- Purpose: keep clothes and fingers off the spinning shell of a motor worn behind the hip, and let its heat out.
- Datum: the mounting flange's face and the motor's axis; angles from the direction of the motor's circuit board, anticlockwise as seen from the flange.
- The flange has a centring step 62.6 mm across and 1 mm high, and M3 screw places on a 72 mm circle at 30°, 150° and 270°. Between them, at 90°, 210° and 330°, stand the heads of three more M3 screws, 5.5 mm across.
- The spinning shell is 60 mm across and ends 39 mm from the datum.
- The board sticks out at 0°, 28 mm wide, between 7 and 8.6 mm from the datum. Beyond a radius of 34 mm its sockets fill the space.
- Someone may lean on the end with 50 N; the cover must not touch the motor.
- Volume: 20 a year.

The sockets allow a radius of 34 mm, the screw heads only 33.25, and the motor takes 30. A 63 mm bore with a 1.5 mm wall makes 66 mm outside, 0.25 mm clear of the heads, with 1.5 mm of air round the spinning shell. The end stands 2 mm clear of it, and is 2.5 mm thick because a hand may lean there. I expect 50 N on its middle to bend it 0.55 mm, which a test should confirm.

Heat leaves through twelve slots in the side and twelve holes in the end, all 4 mm wide, too narrow for a finger. A notch 29 mm wide and 9.1 mm deep lets the cover slide on over the board. Three ears 2 mm thick take the screws.

Slots, ears and notch would need a costly mould. Laser-sintered PA12 makes them in one piece without tools, and is tough when knocked. The cover is built with its axis upright, so that it stays round.

The model, in build123d:

```python
"""Motor cover. The flange's face is z = 0, the cover hangs below it, and the board points to +X.
MOTOR_L and BOARD_Z count from the motor's own face, at z = -1."""

import math
from build123d import *

DOWN = (Align.CENTER, Align.CENTER, Align.MAX)
CLEAR = {3: 3.4, 4: 4.5, 5: 5.5}  # ISO 273 medium holes
MOTOR_D = 60
MOTOR_L = 38
BOARD_Z = -7.6
TONGUE_W = 28
ADAPTER_T = 3
ADAPTER_PCD = 72
ADAPTER_FLANGE = 2
COVER_BORE = MOTOR_D + 3
COVER_WALL = 1.5
COVER_END = 2.5
COVER_GAP = 2
COVER_EAR = 2
VENT_W = 4
COVER_D, COVER_L = COVER_BORE + 2 * COVER_WALL, ADAPTER_T - ADAPTER_FLANGE + MOTOR_L + COVER_GAP + COVER_END
LOBE_R = 3.5


def polar(r, angle, x=0):
    return (x + r * math.cos(math.radians(angle)), r * math.sin(math.radians(angle)))


def bolt_circle(pcd, count, first=0, x=0):
    return [polar(pcd / 2, first + 360 * k / count, x) for k in range(count)]


def on_top(points, z):
    """Places on a face that looks up; holes and screws go down from them."""
    return [Pos(x, y, z) for x, y in points]


def on_underside(points, z):
    return [Pos(x, y, z) * Rot(180, 0, 0) for x, y in points]


def drill(places, d, depth):
    with Locations(*places):
        Cylinder(d / 2, depth, align=DOWN, mode=Mode.SUBTRACT)


ADAPTER_HOLES = bolt_circle(ADAPTER_PCD, 6, 30)
EAR_HOLES = ADAPTER_HOLES[::2]

with BuildPart() as cover:
    Cylinder(COVER_D / 2, COVER_L, align=DOWN)
    fillet(cover.edges().sort_by(Axis.Z)[0], 3)
    with BuildSketch():
        for hole in EAR_HOLES:
            SlotCenterPoint(Vector(hole) / 2, hole, 2 * LOBE_R)
    extrude(amount=-COVER_EAR)
    drill([Pos()], COVER_BORE, COVER_L - COVER_END)
    drill(on_top(EAR_HOLES, 0), CLEAR[3], COVER_EAR)
    with Locations((COVER_D / 2, 0)):  # the board's tongue passes here
        Box(COVER_D / 3, TONGUE_W + 1, ADAPTER_T - ADAPTER_FLANGE - BOARD_Z + 0.5, align=DOWN, mode=Mode.SUBTRACT)
    drill(on_underside(bolt_circle(COVER_D * 2 / 3, 12), -COVER_L), VENT_W, COVER_END)
    for turn in range(0, 180, 30):
        with BuildSketch(Plane.YZ.rotated((0, 0, turn))):
            with Locations((0, -0.6 * COVER_L)):
                SlotOverall(COVER_L / 2, VENT_W, rotation=90)
        extrude(amount=COVER_D, both=True, mode=Mode.SUBTRACT)

result = cover.part
```
